The control box of a table tennis robot hangs beside the player at the table's edge. This part holds it there.

- Box: 0.3 kg, 90 mm from table side to far side. Its wall toward the table, 2.2 mm thick and leaning 0.6 degrees, with its foot away from the table, has two 3.4 mm holes, 36 mm apart and level. The box's top is 21.4 mm above them and should end up level with the playing surface, within 2 mm.
- Table tops: 15 to 25 mm thick; the playing surface must not be scratched.
- The owner fits and removes it without tools, using a bought M6 thumb screw, 20 mm long, with a 24 mm head.
- A hand may press the box's far side down with 20 N.
- Clamping: about 100 N.
- No sharp corners within reach. 15,000 a year.

A C-shaped clamp in one strip of steel, stamped and bent from 2 mm galvanised sheet, 60 mm wide, does the job, with two pairs of pads under its upper arm.

The box's height is tied to the upper arm, because that arm rests on the playing surface whatever the top's thickness. With 3 mm pads under it, the surface lies 20.5 mm above the studs, so the box's lid ends 0.9 mm above the table. The lean of the box's wall lowers the far side by 90 x tan 0.6° = 0.9 mm, to the table's height.

The gap is 32.5 mm. A threaded insert in an 8.7 mm hole in the lower arm takes the screw, 20 mm from the back; with insert and pads the clamp accepts tops from 11.5 to 25.5 mm. Two 3 mm holes hold pressed studs for the box.

A press of 20 N at 90 mm gives 1,800 N mm; across the stud holes, 54 mm wide, that is 1,800 / 36 = 50 N/mm². Clamping with 100 N at the screw, 20 mm out, gives 100 x 19 / 36 = 53 N/mm². A hard-tightened screw could bend the arm, which needs a test. Four 3 mm pads are glued under the upper arm, an inner pair 34 mm from the back and an outer pair 10 mm from it. The inner pair sits 14 mm further in than the screw, so with that pair alone clamping would tip the box's far side down until the back met the table's edge. A press on the far side would tip it the same way: about the inner pads, press and clamping make 20 x 124 + 100 x 14 = 3,880 N mm, and only friction would resist. On a 25 mm top the pads would give about 0.6 x 120 x 25 = 1,800 N mm and the table's edge some 800, on a thinner top less. So without the outer pair the clamp slips and the box tips under the 20 N. With it, the screw stands between the two pairs and takes up press and weight with (20 x 100 + 3 x 55) / 10 = 217 N, which gives 217 x 19 / 36 = 115 N/mm² across the stud holes, clamping included. At rest, clamping with 100 N leaves (100 x 10 - 3 x 55) / 24 = 35 N on the inner pair and 68 N on the outer, so all four pads bear. The outer ones squash more; whether the box stays level within 2 mm is to be tested. Inner bends have a 2 mm radius, and the arms' corners are cut off by 5 mm.

CAD program (CadQuery, mm):

```python
"""Control bracket. A clamp for the table's side; its back lies on y = 0 and its studs on z = 0."""

import cadquery as cq

JAW_W, JAW_T, JAW_GAP, JAW_LOW, JAW_REACH, JAW_CHAMFER = 60, 2, 32.5, -11, (32, 45), 5
JAW_STUD = (18, 18.6)
JAW_SCREW = 20  # between two pairs of pads, glued under the upper arm 10 and 34 from the back
CLINCH_D = 8.7

(short, long), floor, roof = JAW_REACH, JAW_LOW + JAW_T, JAW_LOW + JAW_T + JAW_GAP

bracket = (
    cq.Workplane("YZ", origin=(-JAW_W / 2, 0, 0))
    .polyline([
        (0, JAW_LOW), (short, JAW_LOW), (short, floor), (JAW_T, floor),
        (JAW_T, roof), (long, roof), (long, roof + JAW_T), (0, roof + JAW_T),
    ])
    .close()
    .extrude(JAW_W)
)
bracket = bracket.edges("|X").filter(lambda e: JAW_T / 2 < e.Center().y < short / 2).fillet(JAW_T)
bracket = bracket.edges("|X").edges("<Y").fillet(2 * JAW_T)
bracket = bracket.edges("|Z").filter(lambda e: e.Center().y > short / 2).chamfer(JAW_CHAMFER)

studs = (
    cq.Workplane("XZ")
    .pushPoints([(JAW_STUD[0], 0), (-JAW_STUD[0], 0)])
    .circle(3 / 2)
    .extrude(-JAW_T)
)
clinch = (
    cq.Workplane("XY", origin=(0, JAW_SCREW, JAW_LOW))
    .circle(CLINCH_D / 2)
    .extrude(JAW_T)
)

result = bracket.cut(studs).cut(clinch)
```
